Please design the finger of a two-finger air gripper; we use 6,000 a year. Datum: the guide's front face, directly over the drive pin; x along the travel, away from the other finger.

It slides in a channel 8.4 mm wide and 6 mm deep, on two rows of six 2 mm balls centred at y = ±4.1, 1.6 mm behind the face. The balls roll up to 1.6 mm along it. A forked lever, 3.6 mm thick, drives a 2 mm pin lying along y, 4 mm behind the face; the fork reaches to 2.3 mm behind it and tilts 9.5 degrees each way.

End plates 0.91 mm thick, each on two M1.6 screws at y = ±1.9, 2.6 mm behind the face, close the rows; 17 mm is available over both. Customers' jaws need a 5 x 8 mm blade, gripping face at x = -4.75, with two M3 threads 7 mm apart, the outer 3.5 mm from the tip. Load: up to 63 N, 20 mm out.

Balls and jaw threads share one piece, so the race decides the material: 100Cr6 at 60 HRC, unplated, since nickel would flake off the races under the balls. It is milled and tapped soft from flat bar, hardened, then ground on both races, which are Gothic arches of 1.04 mm radius.

The base is 15.2 mm long, which is what the end plates leave. Six balls take 12 mm of it, so they have 3.2 mm to roll in. It stops 0.2 mm above the channel floor.

The blade stands 15.7 mm out of the guide. Its weakest section is at the inner M3 hole: 63 x 14.8 mm over a section 5 mm wide and 5 mm thick gives 45 MPa, so the jaw size needs no thickening.

A pocket of 7.4 x 4 mm in the back takes the fork. The pin goes into a blind 2.05 mm hole across it, and is set with retaining compound, since so small a hole is hard to grind for a press fit after hardening.

CAD program (CadQuery, mm):

```python
"""Finger. Origin in the guide face, over the middle of the base; the gripping face looks along -X."""

from math import radians, sqrt, tan
import cadquery as cq

GUIDE_L = 40
OPEN_GAP = 6  # between the two fingers' inner end plates, which meet when shut
THREADS = {1.6: (0.35, 1.25), 2.5: (0.45, 2.05), 3: (0.5, 2.5), 4: (0.7, 3.3), 5: (0.8, 4.2)}
DRILL_POINT = 118
MOUTH = 0.2  # chamfer at tapped holes
EDGE = 0.3  # lead-in at the ends of the races and at the pocket
CHANNEL_W = 8.4
CHANNEL_DEPTH = 6
FINGER_W = 8
FINGER_CHAMFER = 0.3
STOPPER_T = 0.91  # a plate on each end of a finger
CARRIAGE_L = (GUIDE_L - OPEN_GAP) / 2  # base and both stoppers
BASE_L = CARRIAGE_L - 2 * STOPPER_T
BASE_PROUD = 0.7  # beyond the guide face
BASE_SUNK = CHANNEL_DEPTH - 0.2
FINGER_X = (OPEN_GAP + CARRIAGE_L) / 2  # middle of the base, open
BLADE_T, BLADE_L, BLADE_ROOT_R = 5, 15, 0.4
BLADE_GAP = 13.5  # between the blades, open
BLADE_X = BLADE_GAP / 2 + BLADE_T / 2 - FINGER_X
FINGER_TIP = BASE_PROUD + BLADE_L
JAW_M, JAW_PITCH, JAW_FROM_TIP = 3, 7, 3.5  # the user's M3 jaw screws
JAW_HOLES = [FINGER_TIP - JAW_FROM_TIP - k * JAW_PITCH for k in range(2)]
POCKET_L, POCKET_W, POCKET_R, POCKET_DEPTH = 7.4, 4, 1.3, 4.2
PIN_D = 2
PIN_HOLE_D, PIN_HOLE_DEPTH = PIN_D + 0.05, 7.2  # blind; too small to grind for a press, so the pin is set with retaining compound
PIN_SUNK = 4  # behind the guide face
BALL_D = 2
PRELOAD = 0.002  # each finger's races are gauged in its guide, and filled with the gauge of ball that is this much too large
ARCH_R = 0.52 * BALL_D
ARCH_SHIFT = ARCH_R - (BALL_D - PRELOAD) / 2  # of each flank's centre from the ball's
RACE_RELIEF_W, RACE_RELIEF = 0.5, 1.15  # a grease slit at each arch's root, its floor this far from the row's middle
RACE_SUNK = 1.6  # behind the guide face
RACE_Y = (FINGER_W + CHANNEL_W) / 4
STOPPER_M = 1.6
STOPPER_SCREW_Y, STOPPER_SCREW_SUNK = 1.9, 2.6
STOPPER_TAP, STOPPER_DRILL = 2.8, 3.35
STOPPER_MOUTH = 0.35  # room in the finger for the foot of the screw's cone


def drilled(d, depth, seat_d=0, seat_depth=0, point=True, mouth=MOUTH):
    """The room of a hole from z = 0 downward: drilled d, opened to seat_d by tap or reamer, its mouth chamfered."""
    r, seat = d / 2, max(seat_d, d) / 2
    tip = r / tan(radians(DRILL_POINT / 2)) if point else 0
    step = [(seat, -seat_depth), (r, -seat_depth)] if seat > r else []
    rim = [(seat + mouth, 0), (seat, -mouth)] if mouth else [(seat, 0)]
    profile = [(0, 0), *rim, *step, (r, -depth), (0, -depth - tip)]
    return cq.Workplane("XZ").polyline(profile).close().revolve(360, (0, 0), (0, 1)).val()


def tapped(m, tap_depth, drill_depth, **how):
    """The room of a blind metric thread."""
    return drilled(THREADS[m][1], drill_depth, m, tap_depth, **how)


def entering(point, normal):
    """The place of a hole at a point on a face."""
    return cq.Location(cq.Plane(origin=point, normal=normal))


def race(length, y):
    """The room of a ball row, which runs on two arcs in the guide and two in the finger."""
    shift = ARCH_SHIFT / sqrt(2)
    root = sqrt(ARCH_R**2 - shift**2) - shift  # where two arcs meet
    flank = (ARCH_R - ARCH_SHIFT) / sqrt(2)  # middle of an arc
    plane = cq.Workplane("YZ", origin=(-length / 2, y, -RACE_SUNK))
    arches = (
        plane.moveTo(root, 0)
        .threePointArc((flank, flank), (0, root))
        .threePointArc((-flank, flank), (-root, 0))
        .threePointArc((-flank, -flank), (0, -root))
        .threePointArc((flank, -flank), (root, 0))
        .close()
        .extrude(length)
    )
    relief = cq.Workplane("YZ", origin=(-length / 2, y, -RACE_SUNK)).rect(2 * RACE_RELIEF, RACE_RELIEF_W).extrude(length)
    return arches.union(relief)


def race_mouth(length, sx, y):
    """The room of the lead-in at one end of a race."""
    r = BALL_D / 2 + EDGE
    return cq.Solid.makeCone(r, 0, r, cq.Vector(sx * length / 2, y, -RACE_SUNK), cq.Vector(-sx, 0, 0))


jaw = drilled(JAW_M, BLADE_T / 2, point=False)
screw = tapped(STOPPER_M, STOPPER_TAP, STOPPER_DRILL, mouth=STOPPER_MOUTH)
pin = drilled(PIN_HOLE_D, PIN_HOLE_DEPTH, point=False)

# base and blade
finger = (
    cq.Workplane("XZ", origin=(0, FINGER_W / 2, 0))
    .polyline(
        [
            (-BASE_L / 2, -BASE_SUNK),
            (BASE_L / 2, -BASE_SUNK),
            (BASE_L / 2, BASE_PROUD),
            (BLADE_X + BLADE_T / 2, BASE_PROUD),
            (BLADE_X + BLADE_T / 2, FINGER_TIP),
            (BLADE_X - BLADE_T / 2, FINGER_TIP),
            (BLADE_X - BLADE_T / 2, BASE_PROUD),
            (-BASE_L / 2, BASE_PROUD),
        ]
    )
    .close()
    .extrude(FINGER_W)
    .edges("|Y and >Z")
    .chamfer(FINGER_CHAMFER)
    .edges("|Y")
    .edges(
        cq.selectors.BoxSelector(
            (BLADE_X - BLADE_T / 2 - 0.1, -1, BASE_PROUD - 0.1),
            (BLADE_X + BLADE_T / 2 + 0.1, 1, BASE_PROUD + 0.1),
        )
    )
    .fillet(BLADE_ROOT_R)
    .faces("<Y or >Y")
    .edges()
    .chamfer(FINGER_CHAMFER)
)

# races
for y in (RACE_Y, -RACE_Y):
    finger = finger.cut(race(BASE_L, y))
    for sx in (1, -1):
        finger = finger.cut(race_mouth(BASE_L, sx, y))

# pocket for the lever's fork, and the pin across it
pocket = (
    cq.Workplane("XY", origin=(0, 0, -BASE_SUNK))
    .rect(POCKET_L, POCKET_W)
    .extrude(POCKET_DEPTH)
    .edges("|Z")
    .fillet(POCKET_R)
)
finger = finger.cut(pocket)
pocket_rim = finger.faces("<Z").val().innerWires()[0].Edges()
finger = finger.newObject(pocket_rim).chamfer(EDGE)
finger = finger.cut(pin.moved(entering((0, FINGER_W / 2, -PIN_SUNK), (0, 1, 0))))

for sx in (1, -1):
    for z in JAW_HOLES:
        finger = finger.cut(jaw.moved(entering((BLADE_X + sx * BLADE_T / 2, 0, z), (sx, 0, 0))))
    for sy in (1, -1):
        finger = finger.cut(
            screw.moved(entering((sx * BASE_L / 2, sy * STOPPER_SCREW_Y, -STOPPER_SCREW_SUNK), (sx, 0, 0)))
        )

result = finger
```
